Behind a cabinet door, this piece swings behind the frame to hold the door shut and moves two locking rods.

Datum: spindle axis, and the plane where the piece seats on the spindle.
- Drive: 10 mm square, 13.6 mm over corners, reaching 2.6 mm past the seat. At the seat, four lugs 2.4 mm wide stand 0.7 mm out from its flats. An M6 screw with an 18 mm washer clamps from behind.
- One piece for left and right doors, so it must fit in several directions.
- Frame lip: starts 65 mm from the axis; its back lies 0.65 mm in front of the seat plane. Push it forward at least 1 mm more as the piece swings in. Stay within 100 mm.
- Rods: 5 mm pins, 25 mm from the axis, at right angles to the catch.
- Bracket screws, 62 mm out, come within 3 mm of the seat plane.
- Load: 220 N at the lip. 100,000 a year.

The load bends a flat arm, so the material is 3 mm S355, blanked, pressed and zinc plated. The tongue is worst stressed where its neck radii end, 16 mm out and 27 mm wide: 220 x 49 / 41 = 263 MPa, against 355 MPa yield.

The tongue reaches 89 mm, 24 mm past the lip's edge. A ridge pressed along it stands 1.8 mm high and so moves the lip 1.15 mm. Its flanks rise at no more than 20°, to ride up behind the lip. It still passes the bracket screws by 1.2 mm.

The hole is a star of two 10.2 mm squares set at 45°. It fits the drive in eight directions, and its spare points make room for the four lugs. At 3 mm the plate is thicker than the square is long, so the screw clamps it firmly.

Two ears carry 5.5 mm holes for the rod pins.

CAD program (FreeCAD, mm):

```python
"""Cam. Origin on the spindle axis at the cam's back face, z toward the door; the seat plane is z = cam_t."""

from math import cos, radians, sin

import FreeCAD as App
import Part
from FreeCAD import Vector

square = 10
square_play = 0.2
cam_t, cam_reach, cam_back, tip_r, tongue_w, neck_r = 3, 89, 14, 11, 28, 8
rod_x, rod_d, ear_r = 25, 5.5, 8.7
dome_y, dome_angle, dome_radii = -60, 20, (23, 7)  # steepest slope; radii of crown and foot, underneath


def cam_plate():
    back_r = (rod_x**2 + (cam_back - ear_r) ** 2) / (2 * (cam_back - ear_r)) + ear_r
    ear = Vector(rod_x, 0, 0) + Vector(rod_x, back_r - cam_back, 0).normalize() * ear_r
    ear_left = Vector(-ear.x, ear.y, 0)
    ear_end, ear_end_left = Vector(rod_x, -ear_r, 0), Vector(-rod_x, -ear_r, 0)
    neck, neck_left = Vector(tongue_w / 2, -ear_r, 0), Vector(-tongue_w / 2, -ear_r, 0)
    tip, tip_left = Vector(tip_r, tip_r - cam_reach, 0), Vector(-tip_r, tip_r - cam_reach, 0)
    outline = [
        Part.Arc(ear_left, Vector(0, cam_back, 0), ear),
        Part.Arc(ear, Vector(rod_x + ear_r, 0, 0), ear_end),
        Part.LineSegment(ear_end, neck),
        Part.LineSegment(neck, tip),
        Part.Arc(tip, Vector(0, -cam_reach, 0), tip_left),
        Part.LineSegment(tip_left, neck_left),
        Part.LineSegment(neck_left, ear_end_left),
        Part.Arc(ear_end_left, Vector(-rod_x - ear_r, 0, 0), ear_left),
    ]
    plate = Part.Face(Part.Wire([c.toShape() for c in outline])).extrude(Vector(0, 0, cam_t))
    necks = [e for e in plate.Edges if all(abs(abs(v.X) - tongue_w / 2) < 0.01 for v in e.Vertexes)]
    plate = plate.makeFillet(neck_r, necks)

    side = square + square_play
    hole = Part.makeBox(side, side, cam_t, Vector(-side / 2, -side / 2, 0))
    hole = hole.makeFillet(0.3, [e for e in hole.Edges if e.BoundBox.ZLength > cam_t / 2])
    for turn in (0, 45):  # star hole for the 10 mm square, in steps of 45 degrees
        plate = plate.cut(hole.rotated(Vector(0, 0, 0), Vector(0, 0, 1), turn))
    for x in (rod_x, -rod_x):
        plate = plate.cut(Part.makeCylinder(rod_d / 2, cam_t, Vector(x, 0, 0)))
    return plate


def dome(z):
    """The rounded ridge on the tongue, which rides up behind the frame, standing on the level z."""
    a, crown, foot, end = radians(dome_angle), dome_radii[0] + z, dome_radii[1] - z, tip_r - cam_reach
    dome_r, dome_h = sum(dome_radii) * sin(a), sum(dome_radii) * (1 - cos(a))
    base, top = Vector(0, 0, z), Vector(0, 0, z + dome_h)
    crown_mid = Vector(crown * sin(a / 2), 0, z + dome_h - crown * (1 - cos(a / 2)))
    knee = Vector(crown * sin(a), 0, z + dome_h - crown * (1 - cos(a)))
    foot_mid = Vector(dome_r - foot * sin(a / 2), 0, z + foot * (1 - cos(a / 2)))
    rim = Vector(dome_r, 0, z)
    knee_left, foot_left, rim_left = [Vector(-p.x, 0, p.z) for p in (knee, foot_mid, rim)]

    def face(curves):
        return Part.Face(Part.Wire([c.toShape() for c in curves]))

    whole = face([
        Part.LineSegment(rim_left, rim),
        Part.Arc(rim, foot_mid, knee),
        Part.Arc(knee, top, knee_left),
        Part.Arc(knee_left, foot_left, rim_left),
    ])
    half = face([
        Part.LineSegment(base, top),
        Part.Arc(top, crown_mid, knee),
        Part.Arc(knee, foot_mid, rim),
        Part.LineSegment(rim, base),
    ])

    ridge = whole.translated(Vector(0, dome_y, 0)).extrude(Vector(0, end - dome_y, 0))
    return ridge.multiFuse([
        half.revolve(Vector(0, 0, 0), Vector(0, 0, 1), 180).translated(Vector(0, dome_y, 0)),
        half.revolve(Vector(0, 0, 0), Vector(0, 0, -1), 180).translated(Vector(0, end, 0)),
    ])


result = cam_plate().fuse(dome(cam_t)).cut(dome(0))
Part.show(result)
```
